Behind a servo motor's brake, this member carries brake, rear bearing and signal connector. In mm; z runs rearward from the front joint, x across, y up.

- Outline, shared with housing and cover: 96 square before draft, corners cut back to 30 from the centre lines.
- Housing, z = 0: bore 74 H7, 3 deep; M5 screws at (-24.5, 42.5) and every quarter turn, washers seated at z = 22.
- Brake on the front: flange Ø68 x 6, pilot Ø34.96 x 2, four M4 threads on radius 30 at 45°; 6 N m.
- Bearing 6203 (Ø40 x 12) from z = 3; 100 N radial, 240 N rearward. A retainer above z = 16.8 has M4 screws on radius 25.5 at 30°, 150°, 270°.
- Lead duct, 13 wide, y = 31 to 35.6, and brake leads below it from y = 27 pass through.
- Cover, z = 34: rim Ø80.9 x 2.6, and round it a seal of 1.5 cord, in the cover's own groove, that presses on the rear face; M4 screws at ±(42.5, -24.5), tips at z = 6.5.
- Connector on top, seat y = 47.4, centre x = 14, z = 18.5: base 26 square, M2.5 on a 21 square, Ø12 for leads.
- IP64; 12,000 yearly.

One wall has to locate brake and bearing and still let leads through. It is die cast in A380, because hub, bosses and notches then cost no milling. Fits are turned; window, seal groove and connector seat are milled.

A 4.5 mm web carries a 48 mm hub with the 40 mm bearing seat. The seat's shoulder is a 3 mm lip bored to 35, and the same bore centres the brake's pilot from the front. Three bosses beside the hub take the retainer's screws.

The front rim, 73.99 mm outside and 70 inside, goes round the brake's flange. At the top it is left out over 17 mm, since the duct stands higher than its inside. The window behind it is 14.5 mm wide and runs from y = 26.5 to 36.2.

An O-ring of 1.5 mm cord lies outside the rim in a groove 1.15 deep, squeezed by 23 %. Screw heads sit in shoulder notches, inside the outline.

The model, in build123d:

```python
"""Bearing shield, with z = 0 at its front joint.

SHIELD_AT, COVER_AT, REAR_BEARING_AT and the 218.5 in SIGNAL_SPOT count from the motor's mounting face, 200 further forward.
"""

import functools
import math
from build123d import *

FRAME = 96
SHOULDER = 30  # half width of a side, between two corner reliefs
RELIEF_R = 6
EDGE_R = 2.5
SEAM = 0.5
SHIELD_AT = 200
COVER_AT = 234
SHIELD_L = COVER_AT - SHIELD_AT
DRAFT = 0.7
CORE_DRAFT = 1.3
PIN_DRAFT = 1.5
BLEND_R = 0.6  # in the castings' inside corners
STOCK = 0.7  # on faces that are machined
ROOM_R = 39  # the room inside is round at the corners and reaches out behind each side
BAY_REACH = 42.5
BAY_HALF = 15
BAY_R = 3
COVER_PILOT_D = 81
PILOT_PLAY = 0.01  # of the front rim in the housing's bore
RIM_H = 2.6
PILOT_DEPTH = 3
LEAD_IN = 0.4
GROOVE_W = 2
GROOVE_DEPTH = 1.15
SHIELD_SPOT = (-24.5, 42.5)
COVER_SPOTS = [(42.5, -24.5), (-42.5, 24.5)]
SHIELD_CORES = [(23.8, 38.1), (-23.8, -38.1)]
SCREW_RIB = 6.5  # keeps a connector's screw holes blind
CLEAR = {2.5: 2.9, 3: 3.4, 4: 4.5, 5: 5.5}  # clearance holes by thread
PITCH = {2.5: 0.45, 3: 0.5, 4: 0.7, 5: 0.8, 6: 1}
REAR_BEARING = (17, 40, 12, 24.4)  # 6203
REAR_BEARING_AT = 203
REAR_PILOT_D = 74
SHIELD_NOTCH = (19.3, 37.7, 12)
SHIELD_WEB = 4.5
REAR_RIM_ID = 70
REAR_RING_R = 38.75  # middle of the O-ring 76 x 1.5
REAR_HUB_D = 48
REAR_HUB_END = 16.8
REAR_LIP_D = 35
CLAMP_R = 25.5
CLAMP_START = 30
CLAMP_BOSS_D = 7
CLAMP_THREAD = 9
COVER_THREAD_AT, COVER_THREAD = 16, 11
BRAKE_SCREW_R = 30
WINDOW_W, WINDOW_FROM, WINDOW_TO, WINDOW_R = 14.5, 26.5, 36.2, 2  # in the bearing shield
RIM_GAP = (17, 8)  # its rim is left out there
SIGNAL_SPOT = (14, 218.5)
SEAT_Y, SEAT_W = 47.4, 27  # milled flat on the drafted top
WIRE_WAY_D = 12
BASE_SCREWS = 21
BASE_THREAD = 5.2
ON_BASE = (Align.CENTER, Align.CENTER, Align.MIN)


def slope(angle):
    return math.tan(math.radians(angle))


def polar(r, angle):
    return (r * math.cos(math.radians(angle)), r * math.sin(math.radians(angle)))


def circle_of(r, count, start=0):
    return [polar(r, start + 360 * k / count) for k in range(count)]


def turned(spot, angle):
    c, s = polar(1, angle)
    return (spot[0] * c - spot[1] * s, spot[0] * s + spot[1] * c)


def fourfold(spot):
    return [turned(spot, 90 * k) for k in range(4)]


def base_screw_spots(x, y):
    return [(x + u, y + v) for u, v in fourfold((BASE_SCREWS / 2, BASE_SCREWS / 2))]


CLAMP_SPOTS = circle_of(CLAMP_R, 3, CLAMP_START)
BRAKE_SPOTS = circle_of(BRAKE_SCREW_R, 4, 45)


def rounded(corners, z=0):
    """A polygon of corners (x, y, radius) at height z."""
    with BuildSketch(Plane.XY.offset(z)) as flat:
        Polygon(*[corner[:2] for corner in corners], align=None)
        for x, y, r in corners:
            if r:
                fillet(flat.vertices().sort_by_distance((x, y, 0))[0], r)
    return flat.sketch


def body_corners(inset=0):
    """The square with relieved corners that all sections share."""
    side, shoulder = FRAME / 2 - inset, SHOULDER - inset
    quarter = (((side, shoulder), EDGE_R - inset), ((shoulder, shoulder), RELIEF_R + inset), ((shoulder, side), EDGE_R - inset))
    return [(*turned(spot, 90 * k), r) for k in range(4) for spot, r in quarter]


def body_outline(z=0, inset=0):
    return rounded(body_corners(inset), z)


def room_outline(z=0, grow=0, narrow=0, root=BAY_R + 1):
    """The room in a casting: a circle with a bay behind each side; narrow, 0 here, comes off one side of each bay."""
    with BuildSketch(Plane.XY.offset(z)) as flat:
        Circle(ROOM_R + grow)
        with PolarLocations(0, 4):
            with Locations((-narrow / 2, BAY_REACH - BAY_HALF / 2)):
                RectangleRounded(2 * (BAY_HALF + grow) - narrow, BAY_HALF + 2 * grow, BAY_R + grow)
        roots = [v for v in flat.vertices() if abs(math.hypot(v.X, v.Y) - ROOM_R - grow) < 0.001]
        fillet(roots, root - grow)
    return flat.sketch


def spun(section):
    """A solid of revolution about z, from corners (radius, z) or (radius, z, fillet)."""
    with BuildPart() as solid:
        with BuildSketch(Plane.XZ):
            add(rounded([(*corner, 0)[:3] for corner in counterclockwise(section)]))
        revolve(axis=Axis.Z)
    return solid.part


def counterclockwise(corners):
    area = sum(a[0] * b[1] - b[0] * a[1] for a, b in zip(corners, [*corners[1:], corners[0]]))
    return list(corners) if area > 0 else list(corners)[::-1]


def drafted(sketch, amount, angle):
    """The sketch drawn out along z by amount, its sides leaning in by angle."""
    way = (0, 0, math.copysign(1, amount))
    with BuildPart() as solid:
        extrude(sketch, amount=abs(amount), dir=way)
        sides = [face for face in solid.faces() if abs(face.normal_at().Z) < 0.5]
        draft(sides, Plane(sketch.faces()[0].center(), z_dir=way), angle)
    return solid.part


def inside_corners(solid, low, high, reach=FRAME):
    """The sharp hollow edges between two heights, within reach of the axis."""
    normals = {}
    for face in solid.faces():
        for edge in face.edges():
            middle = edge @ 0.5
            if low - 0.01 < middle.Z < high + 0.01 and math.hypot(middle.X, middle.Y) < reach:
                normals.setdefault(edge, []).append(face.normal_at(middle))
    return [edge for edge, pair in normals.items() if pair[0].dot(pair[-1]) < 0.9 and solid.is_inside(edge @ 0.5 + (pair[0] - pair[-1]) * 0.05)]


def core_pin(d, mouth, tip, angle=PIN_DRAFT):
    """A tapered core pin on the axis, d across at its mouth."""
    return spun([(0, mouth), (d / 2, mouth), (d / 2 - abs(tip - mouth) * slope(angle), tip), (0, tip)])


def blind_depth(d, depth):
    """To the point of the drill, which goes three pitches further than the tap."""
    return depth + 3 * PITCH[d] + (d - PITCH[d]) / 2 * slope(20)


def tapped(d, mouth, depth):
    """A blind tapped hole from z = mouth; depth is signed."""
    way, core = math.copysign(1, depth), (d - PITCH[d]) / 2
    end, tip = mouth + depth, mouth + way * blind_depth(d, abs(depth))
    return spun([(0, mouth), (d / 2, mouth), (d / 2, end), (core, end), (core, tip - way * core * slope(20)), (0, tip)])


def rim_cut(d, face, way, play=PILOT_PLAY):
    """What the lathe takes off a joint face, leaving a rim of diameter d that stands toward way."""
    r, top, out = (d - play) / 2, face + way * RIM_H, face + way * (RIM_H + 2)
    return spun([(FRAME, face), (r, face), (r, top - way * LEAD_IN), (r - LEAD_IN, top), (r - 4, top), (r - 4, out), (FRAME, out)])


def pilot_cut(d, face, depth):
    """What the lathe takes off a rear face with a centring bore."""
    r = d / 2
    return spun([(0, face - depth), (r, face - depth), (r, face - LEAD_IN), (r + LEAD_IN, face), (FRAME, face), (FRAME, face + 2), (0, face + 2)])


def screw_notch(start, floor, z):
    """A notch in a shoulder, open to the side, the relief and the rear; start is signed like the screw's place."""
    far = math.copysign(FRAME / 2 - 8, start)
    return rounded(counterclockwise([(start, floor, 2.5), (far, floor, 0), (far, FRAME / 2 + 4, 0), (start, FRAME / 2 + 4, 0)]), z)


def screw_rib(x, z):
    with BuildSketch(Plane.XY.offset(z)) as flat:
        with Locations((x, ROOM_R - 1)):
            RectangleRounded(SCREW_RIB, SCREW_RIB + 1, 2, align=(Align.CENTER, Align.MIN))
    return flat.sketch


def cast_body(length):
    """The drafted outside of a middle casting, with its stock and the chamfer of the seam at its rear end."""
    with BuildPart() as solid:
        add(drafted(body_outline(-STOCK), length + 2 * STOCK, DRAFT))
        chamfer(solid.faces().sort_by(Axis.Z)[-1].edges(), STOCK + SEAM)
    return solid.part


def connector_seat(x, z):
    """The milled seat, wire way and four tapped holes for a connector, on the top of a casting."""
    with BuildPart() as cut:
        with BuildSketch(Plane((x, SEAT_Y, z), x_dir=(1, 0, 0), z_dir=(0, 1, 0))):
            RectangleRounded(SEAT_W, SEAT_W, 2.5)
        extrude(amount=2)
        with Locations(Plane((x, SEAT_Y, z), x_dir=(1, 0, 0), z_dir=(0, -1, 0))):
            Cylinder(WIRE_WAY_D / 2, SEAT_Y - SHOULDER, align=ON_BASE)
            with Locations(*base_screw_spots(0, 0)):
                add(tapped(2.5, 0, BASE_THREAD))
    return cut.part


@functools.cache
def cast_bearing_shield():
    end, seat, hub_end = SHIELD_L + STOCK, SHIELD_L - SHIELD_NOTCH[2], REAR_HUB_END + STOCK
    with BuildPart() as part:
        add(cast_body(SHIELD_L))
        outside, inside = REAR_PILOT_D / 2 + STOCK, REAR_RIM_ID / 2 - STOCK
        add(spun([(inside, -STOCK), (outside, -STOCK), (outside - 0.2, -STOCK - RIM_H), (inside + 0.2, -STOCK - RIM_H)]))
        add(drafted(room_outline(end, 0.6), SHIELD_WEB - end, CORE_DRAFT), mode=Mode.SUBTRACT)
        fillet(part.faces().filter_by(Plane.XY).filter_by_position(Axis.Z, SHIELD_WEB - 0.01, SHIELD_WEB + 0.01).edges(), 1)
        add(drafted(screw_rib(SIGNAL_SPOT[0] - BASE_SCREWS / 2, SHIELD_WEB - 1), SHIELD_L - PILOT_DEPTH - SHIELD_WEB + 1, 1))
        add(core_pin(REAR_HUB_D, hub_end, SHIELD_WEB, -2))
        with Locations(*CLAMP_SPOTS):
            add(core_pin(CLAMP_BOSS_D, hub_end, SHIELD_WEB, -2))
        fillet(inside_corners(part.part, SHIELD_WEB, hub_end, CLAMP_R + CLAMP_BOSS_D), BLEND_R)
        bore, lip = REAR_BEARING[1] / 2 - 0.3, REAR_BEARING_AT - SHIELD_AT + 0.4
        add(spun([(0, hub_end), (bore, hub_end), (bore - 0.6, lip), (REAR_LIP_D / 2 - 0.4, lip), (REAR_LIP_D / 2 - 0.7, -STOCK), (0, -STOCK)]), mode=Mode.SUBTRACT)
        for k in range(4):
            add(drafted(screw_notch(-SHIELD_NOTCH[0], SHIELD_NOTCH[1], seat).rotate(Axis.Z, 90 * k), end - seat, -CORE_DRAFT), mode=Mode.SUBTRACT)
        with Locations(*fourfold(SHIELD_SPOT)):
            add(core_pin(CLEAR[5], seat, -STOCK, -PIN_DRAFT), mode=Mode.SUBTRACT)
        with Locations(*SHIELD_CORES):
            add(core_pin(4.6, -STOCK, SHIELD_L / 2, 1), mode=Mode.SUBTRACT)
            add(core_pin(4.4, end, SHIELD_L / 2, 1), mode=Mode.SUBTRACT)
        with Locations(*COVER_SPOTS):
            add(core_pin(6.2, end, COVER_THREAD_AT), mode=Mode.SUBTRACT)
            add(core_pin(3.1, COVER_THREAD_AT, COVER_THREAD_AT - COVER_THREAD, 1), mode=Mode.SUBTRACT)
    return part.part


seat, lip, shoulder = REAR_BEARING[1] / 2, REAR_LIP_D / 2, REAR_BEARING_AT - SHIELD_AT
with BuildPart() as part:
    add(cast_bearing_shield())
    add(rim_cut(REAR_PILOT_D, 0, -1), mode=Mode.SUBTRACT)
    add(pilot_cut(COVER_PILOT_D, SHIELD_L, PILOT_DEPTH), mode=Mode.SUBTRACT)
    add(spun([(0, -5), (REAR_RIM_ID / 2, -5), (REAR_RIM_ID / 2, 0), (lip + LEAD_IN, 0), (lip, LEAD_IN), (lip, shoulder), (seat, shoulder), (seat, REAR_HUB_END - LEAD_IN),
              (seat + LEAD_IN, REAR_HUB_END), (CLAMP_R + 5, REAR_HUB_END), (CLAMP_R + 5, REAR_HUB_END + 2), (0, REAR_HUB_END + 2)]), mode=Mode.SUBTRACT)
    with BuildSketch():
        Circle(REAR_RING_R + GROOVE_W / 2)
        Circle(REAR_RING_R - GROOVE_W / 2, mode=Mode.SUBTRACT)
    extrude(amount=GROOVE_DEPTH, mode=Mode.SUBTRACT)
    with BuildSketch():
        with Locations(*BRAKE_SPOTS):
            Circle(CLEAR[4] / 2)
        with Locations((0, (WINDOW_FROM + WINDOW_TO) / 2)):
            RectangleRounded(WINDOW_W, WINDOW_TO - WINDOW_FROM, WINDOW_R)
    extrude(amount=SHIELD_WEB, mode=Mode.SUBTRACT)
    with BuildSketch():
        with Locations((0, REAR_RIM_ID / 2 + 1)):
            SlotOverall(*RIM_GAP)
    extrude(amount=-RIM_H, mode=Mode.SUBTRACT)
    with Locations(*CLAMP_SPOTS):
        add(tapped(4, REAR_HUB_END, -CLAMP_THREAD), mode=Mode.SUBTRACT)
    with Locations(*COVER_SPOTS):
        add(tapped(4, COVER_THREAD_AT, -COVER_THREAD), mode=Mode.SUBTRACT)
    add(connector_seat(SIGNAL_SPOT[0], SIGNAL_SPOT[1] - SHIELD_AT), mode=Mode.SUBTRACT)

result = part.part
```
